On the face of an electricity meter, a paper label shows the transformer ratio. It needs a see-through lid that a fingernail can open and that stays shut by itself.

Sizes in mm, from the hinge axis and the middle of the recess:
- Recess 13 wide; floor 2.0 below the axis, rear wall 1.7 behind it, meter face 1.5 above it.
- The recess is open in front, where the face ends 23 from the axis in a round of radius 3.5.
- Hinge eyes of diameter 1.8, both blind: the left ends 7.05 from the middle; the right runs from 7.7 to 8.5, beyond a notch.
- Both eyes are open underneath. The notch's floor, 0.9 below the axis, bears the right pivot; a pad 1.6 below the axis, 4.95 to 6.05 left of the middle, bears the lid on the left.
- Round dimples in both side walls, radius 1.2 and 0.2 deep, 12 in front of the axis and 1.0 below it.
- Label frame 10 wide, 3 to 21 in front of the axis, its top 0.5 below the axis.
- Opens at least 90°. Indoors, up to +55 °C; 50,000 a year.

A lid that must be clear and also bend to snap in suits polished PC, injection moulded. It is 12.6 mm wide, for 0.2 mm of play on each side, and 1.1 mm thick. Its front follows the 3.5 mm round of the face.

Two side ribs stand on the recess floor from 12 mm in front of the axis onward, so a thumb's push there does not load the pivots. Farther back, part of the push goes to the hinge: after 0.1 mm the left rib comes down on its pad and the right pivot on the notch's floor. The lid's flat roof clears the label frame by 0.9 mm, its front round by 0.26 mm and each rib by 0.2 mm. A 0.8 mm gap under the front edge takes a fingernail.

Both eyes are blind, so the pivots differ. The right pin is long, reaching 8.4 mm from the middle, and is hooked in first. The left one reaches 6.85 mm, 0.35 mm past the wall. With 0.1 mm of end play at the right, the lid bows about 0.25 mm to let it in, helped by a slanted end.

A round nib on each rib stands 0.15 mm past the wall line and clicks into its dimple.

The part in FreeCAD (millimetres):

```python
"""Flap. A clear lid about its pivot, which follows the round edge of the nose; its two ribs stand on the floor of the recess."""

import FreeCAD as App
import Part
from FreeCAD import Vector
from math import asin, degrees, radians, sqrt, tan

HEIGHT = 62
NOSE = 45
NOSE_R = 3.5
SEAM = 31.5
DRAFT = 0.6
PLAY = 0.2
NOSE_TOP = NOSE / 2 - (HEIGHT - SEAM) * tan(radians(DRAFT))
FIELD_X, FIELD_W, FIELD_TOP, FIELD_Z = -34.9, 13, 2.5, 58.5
FLAP_R, FLAP_T, FLAP_RIB, FLAP_PIN, FLAP_NOTCH = 1.5, 1.1, 1.1, 1.6, 1.2
EYE_LEFT = 0.55
EYE_RIGHT = 0.8
NAIL_H = 0.8
NIB_Y = -12
NIB_Z = -1
NIB_R = 1.2
NIB = 0.15
FLAP_PIVOT = (FIELD_X, FIELD_TOP - FLAP_R - PLAY, HEIGHT - FLAP_R)


def side(inset, reach, *under):
    """The side of the lid, inset and closed through the (y, z) points under it, extruded to reach both ways."""
    back, top, r = inset - length, FLAP_R - inset, NOSE_R - inset

    def at(y, z):
        return Vector(-reach, y, z)

    nose = Part.Arc(at(back, top - r), at(back + r - r / sqrt(2), top - r + r / sqrt(2)), at(back + r, top))
    roof = Part.LineSegment(at(back + r, top), at(0, top))
    barrel = Part.Arc(at(0, top), at(top, 0), at(0, -top))
    bottom = Part.makePolygon([at(0, -top)] + [at(y, z) for y, z in under] + [at(back, top - r)])
    wire = Part.Wire([nose.toShape(), roof.toShape(), barrel.toShape()] + bottom.Edges)
    return Part.Face(wire).extrude(Vector(2 * reach, 0, 0))


def pin(x0, x1, d, ramp=0):
    """A pin from x0 to x1. At x1 it is slanted above (ramp 1) or below (-1) to snap into its eye."""
    way = 1 if x1 > x0 else -1
    rod = Part.makeCylinder(d / 2, abs(x1 - x0), Vector(x0, 0, 0), Vector(way, 0, 0))
    if ramp:
        corners = [
            Vector(x1 - way * d, -d, ramp * d),
            Vector(x1 + way * d, -d, -ramp * d),
            Vector(x1 + way * d, -d, ramp * d),
        ]
        wedge = Part.Face(Part.makePolygon(corners + corners[:1])).extrude(Vector(0, 2 * d, 0))
        rod = rod.cut(wedge)
    return rod


length, half, floor = FLAP_PIVOT[1] + NOSE_TOP, FIELD_W / 2 - PLAY, FIELD_Z - FLAP_PIVOT[2]
inner = half - FLAP_RIB

flap = side(0, half, (NIB_Y, floor))
flap = flap.cut(side(FLAP_T, inner, (0, -4), (FLAP_T - length, -4)))
flap = flap.cut(Part.makeBox(2 * inner, 2 * FLAP_R + 1, FLAP_R, Vector(-inner, -FLAP_R - 0.5, -FLAP_R)))
flap = flap.cut(Part.makeBox(2 * inner, 2 * NOSE_R, NAIL_H, Vector(-inner, -length - NOSE_R, floor)))

# The long pivot goes in first, and the lid bows to let the ramped one in
long_pivot = pin(inner, FIELD_W / 2 + FLAP_NOTCH + EYE_RIGHT - PLAY / 2, FLAP_PIN)
ramped_pivot = pin(-inner, PLAY - FIELD_W / 2 - EYE_LEFT, FLAP_PIN, ramp=-1)

# Each nib is the cap of a sphere that stands out of the rib
nib_x = FIELD_W / 2 + NIB - NIB_R
nib = Part.makeSphere(
    NIB_R, Vector(nib_x, NIB_Y, NIB_Z), Vector(1, 0, 0), degrees(asin((half - nib_x) / NIB_R)), 90, 360
)
other_nib = nib.mirror(Vector(0, 0, 0), Vector(1, 0, 0))

result = flap.multiFuse([long_pivot, ramped_pivot, nib, other_nib]).removeSplitter()
Part.show(result)
```
